A portable welding arm stands on level steel plate, held by three switchable magnets. This piece ties the magnets to the arm's foot. Heights are from the plate, angles about the arm's upright axis.
- Foot, on its insulating plate: Ø149 mm, seated at 83 mm. Four M8 screws on Ø132 at 45°, 135°, 225° and 315° reach 15 mm down; two Ø8 dowels on Ø132 at 90° and 270° reach 11 mm.
- Magnets: 74 mm wide, 54 mm long radially, 50 mm high, centred on a 120 mm radius at 30°, 150° and 270°. Each side has four M6 threads, 19 mm either way from the magnet's centre, at heights 15 and 40. A cover and a turning handle stand on each; leave the room above free.
- All three magnets must sit flat; nothing else may touch the plate.
- Loads: 150 N·m tipping, 90 N·m turning.
- Oil and spatter; two people carry the arm.
- 1,000 a year.

The piece has to spread from a round foot to three magnets and stay light. Milled from solid it would start as a block of about 295 × 255 × 80 mm, or 16 kg of aluminium, so it is cast in A356 and machined where it mates, then powder coated. The forks' insides, the top face, the threads and the dowel holes are masked: a coat of about 0.07 mm on both sides of a fork would take 0.14 mm, more than its play.

Each magnet sits in a fork with 5 mm ears and 0.1 mm of play. The 6.6 mm holes let the magnets settle on a flat plate before their screws are tightened. Tipping puts 150 / 0.18 = 833 N on one magnet, about 100 N for each of its eight screws. The forks start 3 mm above the plate, so only the magnets touch.

The middle is hollow from below, with 2° of draft, and dished from above; a 6 mm web remains between. The metal stays thick under the foot's rim, where the M8 threads go 17 mm deep. Four 6.6 mm holes in the web hold the casting on the mill.

The part in build123d (millimetres):

```python
"""Frame."""

import math
from collections import namedtuple
from build123d import *

DOWEL_PRESS = 0.02
PITCH = {2: 0.4, 2.5: 0.45, 3: 0.5, 4: 0.7, 5: 0.8, 6: 1, 8: 1.25, 10: 1, 12: 1, 14: 1.5}
CLEAR = {2.5: 2.9, 3: 3.4, 4: 4.5, 5: 5.5, 6: 6.6, 8: 9}
MAGNET_ANGLES = (-90, 30, 150)
MAGNET_R = 120
MAGNET_W = 74
MAGNET_H = 50
MAGNET_SCREWS = [(u, z) for u in (-19, 19) for z in (15, 40)]
FRAME_FLOOR, FRAME_H, FRAME_FLAT, FORK_BACK, EAR, EAR_END = 3, 85, 83, 84, 5, 146
RISER_FLAT, RISER_END, FRAME_CORNER, EAR_CORNER = 76, 80, 8.5, 0.5
FORK_PLAY = 0.1
INSULATION = 2  # under the foot and its screws: keeps the welding current out of the arm's earth wire
FRAME_TOP = FRAME_H - INSULATION
FRAME_ROOMS, FRAME_DISH_D, FRAME_WEB_Z = [(76, 43), (68, 60)], 108, 66  # half widths and tops of the hollow; the dish under the foot
FRAME_DRAFT, FRAME_BLEND = 2, 3  # of the hollow
FIXTURE_HOLES = [(x, y) for x in (-30, 30) for y in (-30, 30)]  # hold the casting on the mill and are plugged afterwards
SLOT_L, SLOT_W, SLOT_Z, SLOT_DEPTH = 62, 16, 23, 18
FOOT_PCD = 132


def polar(r, angle):
    return r * math.cos(math.radians(angle)), r * math.sin(math.radians(angle))


def circle(d, count, first=0):
    """Places on a pitch circle."""
    return [polar(d / 2, first + 360 * k / count) for k in range(count)]


def corners(profile):
    """A profile's corners as (diameter, z). A third number in a corner chamfers it."""
    points = []
    for before, (d, z, *bevel), after in zip(profile[-1:] + profile, profile, profile[1:] + profile):
        if not bevel:
            points.append((d, z))
        for other in (before, after) if bevel else ():
            share = bevel[0] / math.hypot((other[0] - d) / 2, other[1] - z)
            points.append((d + (other[0] - d) * share, z + (other[1] - z) * share))
    return points


def half_section(profile, plane=Plane.XZ):
    with BuildSketch(plane) as sketch:
        add(Face(Wire.make_polygon([(d / 2, z) for d, z in corners(profile)])))
    return sketch.sketch


def above(z):
    return Plane((0, 0, z), (1, 0, 0), (0, 0, 1))


def radial(r, angle, z):
    """The plane that touches a cylinder from outside; its x runs along the axis."""
    return Plane((*polar(r, angle), z), (0, 0, 1), (*polar(1, angle), 0))


Holes = namedtuple("Holes", "name face places d depth how blind head sink", defaults=("drill", False, None, None))


def core_depth(holes):
    """How deep the tap drill's full diameter goes."""
    return holes.depth + 3 * PITCH[holes.d]


def drill(*groups):
    """Cuts groups of holes into the part that is being built."""
    for holes in groups:
        d, depth = holes.d, holes.depth
        mouth = [(d, 0)]
        if holes.head:
            mouth = [(holes.head[0], 0), (holes.head[0], -holes.head[1]), (d, -holes.head[1])]
        if holes.sink:
            mouth = [(holes.sink, 0), (d, (d - holes.sink) / 2)]
        floor = [(0, -depth)]
        if holes.blind and holes.how == "tap":
            core = d - PITCH[d]
            floor = [(core, -depth), (core, -core_depth(holes)), (0, -core_depth(holes) - 0.18 * core)]
        if holes.blind and holes.how == "ream":
            floor = [(d - 0.2, -depth), (d - 0.2, -depth - 0.6), (0, -depth - 0.6 - 0.18 * (d - 0.2))]
        outline = Wire.make_polygon([(across / 2, 0, z) for across, z in [(0, 0), *mouth, (d, -depth), *floor]])
        with Locations(*[holes.face.location * Pos(*place) for place in holes.places]):
            add(Solid.revolve(Face(outline), 360, Axis.Z), mode=Mode.SUBTRACT)


def turned(profile, *holes):
    """A round piece: its half section revolved, then drilled."""
    with BuildPart() as piece:
        revolve(half_section(profile), Axis.Z)
        drill(*holes)
    return piece.part


def three_ways(half):
    """An outline with three like arms, from the corners on one side of an arm."""
    arm = [(u, -t) for u, t in half] + half[::-1]
    return [Vector(u, t).rotate(Axis.Z, angle) for angle in MAGNET_ANGLES for u, t in arm]


def frame_plan():
    inner, outer = (MAGNET_W + FORK_PLAY) / 2, MAGNET_W / 2 + EAR
    root = 2 * FRAME_FLAT - outer * math.tan(math.radians(60))
    with BuildSketch() as plan:
        Polygon(*three_ways([(root, outer), (EAR_END, outer), (EAR_END, inner), (FORK_BACK, inner)]), align=None)
        fillet([v for v in plan.vertices() if math.hypot(v.X, v.Y) < MAGNET_R], FRAME_CORNER)
        fillet([v for v in plan.vertices() if math.hypot(v.X, v.Y) > EAR_END], EAR_CORNER)
    return plan.sketch


def riser_plan():
    with BuildSketch() as plan:
        Polygon(*three_ways([(RISER_END, (2 * RISER_FLAT - RISER_END) / math.tan(math.radians(60)))]), align=None)
        fillet(plan.vertices(), FRAME_CORNER)
    return plan.sketch


def frame_room():
    with BuildPart() as room:
        for flat, top in FRAME_ROOMS:
            with BuildSketch() as plan:
                RegularPolygon(flat, 6, major_radius=False)
                fillet(plan.vertices(), 10)
            extrude(amount=top, taper=FRAME_DRAFT)
            fillet(room.edges().group_by(Axis.Z)[-1], FRAME_BLEND)
        step = room.faces().filter_by(Plane.XY).sort_by(Axis.Z)[-2]
        fillet(step.inner_wires()[0].edges(), FRAME_BLEND)
    return room.part


def frame_dish():
    return turned([(0, FRAME_WEB_Z), (FRAME_DISH_D - 2, FRAME_WEB_Z, 3), (FRAME_DISH_D, FRAME_H + 5), (0, FRAME_H + 5)])


def ear_faces():
    """The outer faces of the six ears."""
    return [(Plane(Rot(0, 0, angle) * Plane((MAGNET_R, side * (MAGNET_W / 2 + EAR), 0), (-side, 0, 0), (0, side, 0)).location)) for angle in MAGNET_ANGLES for side in (-1, 1)]


def frame_holes():
    return [Holes("foot screws", above(FRAME_TOP), circle(FOOT_PCD, 4, 45), 8, 17, "tap", True),
            Holes("foot dowels", above(FRAME_TOP), circle(FOOT_PCD, 2, 90), 8 - DOWEL_PRESS, 11, "ream", True),
            *[Holes("magnet screws", face, MAGNET_SCREWS, CLEAR[6], EAR) for face in ear_faces()]]


def fixture_holes():
    return Holes("fixture holes", above(FRAME_WEB_Z), FIXTURE_HOLES, CLEAR[6], FRAME_WEB_Z - FRAME_ROOMS[-1][1])


def slot_faces():
    return [radial(FRAME_FLAT, angle + 60, SLOT_Z) for angle in MAGNET_ANGLES]


with BuildPart() as piece:
    extrude(Pos(0, 0, FRAME_FLOOR) * frame_plan(), MAGNET_H - FRAME_FLOOR, (0, 0, 1))
    extrude(Pos(0, 0, MAGNET_H) * riser_plan(), FRAME_TOP - MAGNET_H, (0, 0, 1))
    add([frame_room(), frame_dish()], mode=Mode.SUBTRACT)
    with BuildSketch(*slot_faces()):
        SlotOverall(SLOT_L, SLOT_W, rotation=90)
    extrude(amount=-SLOT_DEPTH, mode=Mode.SUBTRACT)
    drill(fixture_holes(), *frame_holes())

result = piece.part
```
